Ten of these join the links of each 17-servo walking robot, so 10,000 are needed a year. Each lets one link turn on a servo.

- The servo has a driven disc and a free disc on one axis, 53 mm over their outer faces. Each is 20 mm across, with four pilot holes for 2 mm screws on a 14 mm circle.
- Each disc's centre screw, with a head up to 7 mm, is driven after this part is in place.
- The mounting face lies 23 mm from the axis and parallel to it. It goes on a servo horn with the same four-hole circle, turned 45° to the axis, and with its centre screw's head, 5.6 mm across, already standing 2.4 mm out of its face, or on another bracket with the same four holes and two 2.5 mm pegs, 17 mm apart along the axis direction.
- Toward the mounting face, the servo case sweeps up to 16 mm from the axis.
- Torque: 1.67 N m at stall, 0.8 N m lasting, through the driven disc only.
- Dry rooms; frequent falls.
- Finish: white paint, about 0.06 mm thick.

Ten thousand a year of one small shape pays for a progressive die, which pierces, trims and forms the bracket to a width of 22.5 mm. I use 5052-H32, 1.52 mm thick, because it takes a bend radius of one thickness.

Two round-ended cheeks stand 53.4 mm apart inside. That is 0.2 mm a side over the discs for coat and bend error, and the screws spring the cheeks in. The 8 mm centre holes pass the centre screws' heads. The disc screws run in 2.2 mm holes, tight because they carry the drive: 60 N each at stall.

Torque enters by one cheek and twists the web, so both long edges are folded into 4.6 mm lips. The lips stop short of the cheeks, and at the reliefs there only 14.9 mm of plain web is left. Treated as a plain strip, which overstates so short a neck, it sees 3 x 800 / (14.9 x 1.52²) = 70 MPa of shear at the lasting torque. At stall it would be 146, against a shear yield of about 110, so a jammed joint is to be tested. The lips end 18.4 mm from the axis, clear of the case.

Four web holes at 45° fit the horn's circle, and two of 2.9 mm take the pegs. Two further 2.4 mm holes are spare.

The model, in build123d:

```python
"""U bracket. Its web goes on a horn, or on the pegs of another bracket."""

from math import cos, radians
from build123d import *

SHEET = 1.52  # 0.060 inch stock
BEND_R = 1.52
OUTER_R = SHEET + BEND_R
RELIEF = 1.5  # round relief where two bends meet
CORNER_R = 1.5
SCREW_HOLE = 2.4  # clearance for 2 mm screws
DISC_HOLE = 2.2  # close fit, where a disc drives a bracket: 2.08 when coated
SLIP = 0.2  # a side, between a bracket and what it straddles: coat and bend tolerance; the screws spring the cheeks home
CASE_HIGH = 40.5
CASE_FACE = CASE_HIGH / 2
HORN_FACE, IDLER_FACE = CASE_FACE + 7.2, -CASE_FACE - 5.3
DISC_CIRCLE = 14
DISC_HOLES = [(DISC_CIRCLE / 2 * x, DISC_CIRCLE / 2 * y) for x, y in ((1, 0), (0, 1), (-1, 0), (0, -1))]
STRIP = 22.5
U_HIGH = 23  # axis above the web's outer face
U_HALF = (HORN_FACE - IDLER_FACE) / 2 + SLIP + SHEET
LIP = 4.6
CENTRE_HOLE = 8
WEB_PITCH = DISC_CIRCLE * cos(radians(45))
WEB_HOLES = [(x * WEB_PITCH / 2, y * WEB_PITCH / 2) for x in (-1, 1) for y in (-1, 1)]
SPARE_HOLE = 13.5
PEG_HOLE = 2.9
PEG_AT = 8.5


def toward(angle):
    """The base face, with x turned toward one of its edges."""
    return Plane.XY.rotated((0, 0, angle))


def fold(face, reach, angle, *spans):
    """Bends the sheet on a face at x = reach, over spans (y from, y to); gives the plane of the face beyond the bend."""
    with BuildSketch(Plane(face.from_local_coords((reach, 0, 0)), face.y_dir, face.x_dir)) as section:
        for start, end in spans:
            with Locations((start, 0)):
                Rectangle(end - start, SHEET, align=Align.MIN)
    centre = face.from_local_coords((reach, 0, OUTER_R if angle > 0 else -BEND_R))
    axis = Axis(centre, -face.y_dir if angle > 0 else face.y_dir)
    revolve(section.sketch, axis, abs(angle))
    rise = OUTER_R if angle > 0 else -BEND_R
    return Plane(face.location * Pos(reach, 0, rise) * Rot(0, -angle, 0) * Pos(0, 0, -rise))


def tongue(long, wide, radius=CORNER_R):
    """A flange's outline from x = 0, with its two free corners rounded."""
    with BuildSketch() as outline:
        Rectangle(long, wide, align=(Align.MIN, Align.CENTER))
        fillet(outline.vertices().group_by(Axis.X)[-1], radius)
    return outline.sketch


def holes(points, d=SCREW_HOLE):
    """Round holes in the sketch at hand."""
    with Locations(*points):
        Circle(d / 2, mode=Mode.SUBTRACT)


def web(half, lipped=True):
    """The web, with a stiffening lip along each long edge or without."""
    flat_x, flat_y = half - OUTER_R, STRIP / 2 - OUTER_R * lipped
    with BuildSketch() as flat:
        Rectangle(2 * flat_x, 2 * flat_y)
        if lipped:
            with GridLocations(2 * flat_x - RELIEF, 2 * flat_y, 2, 2):
                Circle(RELIEF / 2, mode=Mode.SUBTRACT)
    extrude(flat.sketch, SHEET)
    for side in (90, -90) * lipped:
        with BuildSketch(fold(toward(side), flat_y, 90, (RELIEF - flat_x, flat_x - RELIEF))) as lip:
            add(tongue(LIP - OUTER_R, 2 * (flat_x - RELIEF), RELIEF / 2))
        extrude(lip.sketch, SHEET)


def bore(points, d, start=0, end=SHEET):
    """Holes along z in the part at hand."""
    with Locations(*[(x, y, (start + end) / 2) for x, y in points]):
        Cylinder(d / 2, abs(end - start), mode=Mode.SUBTRACT)


def fork(lipped):
    """Web and two cheeks that straddle a servo's horn and idler. Web on z = 0, the axis along x."""
    web(U_HALF, lipped)
    bore([(0, 0)], CENTRE_HOLE)
    bore([(-SPARE_HOLE, 0), (SPARE_HOLE, 0)], SCREW_HOLE)
    axis = U_HIGH - OUTER_R
    for side in (0, 180):
        with BuildSketch(fold(toward(side), U_HALF - OUTER_R, 90, (-STRIP / 2, STRIP / 2))) as cheek:
            Rectangle(axis, STRIP, align=(Align.MIN, Align.CENTER))
            with Locations((axis, 0)):
                Circle(STRIP / 2)
            holes([(axis, 0)], CENTRE_HOLE)
            holes([(axis + x, y) for x, y in DISC_HOLES], DISC_HOLE)
        extrude(cheek.sketch, SHEET)


with BuildPart() as bracket:
    fork(lipped=True)
    bore(WEB_HOLES, DISC_HOLE)
    bore([(-PEG_AT, 0), (PEG_AT, 0)], PEG_HOLE)

result = bracket.part
```
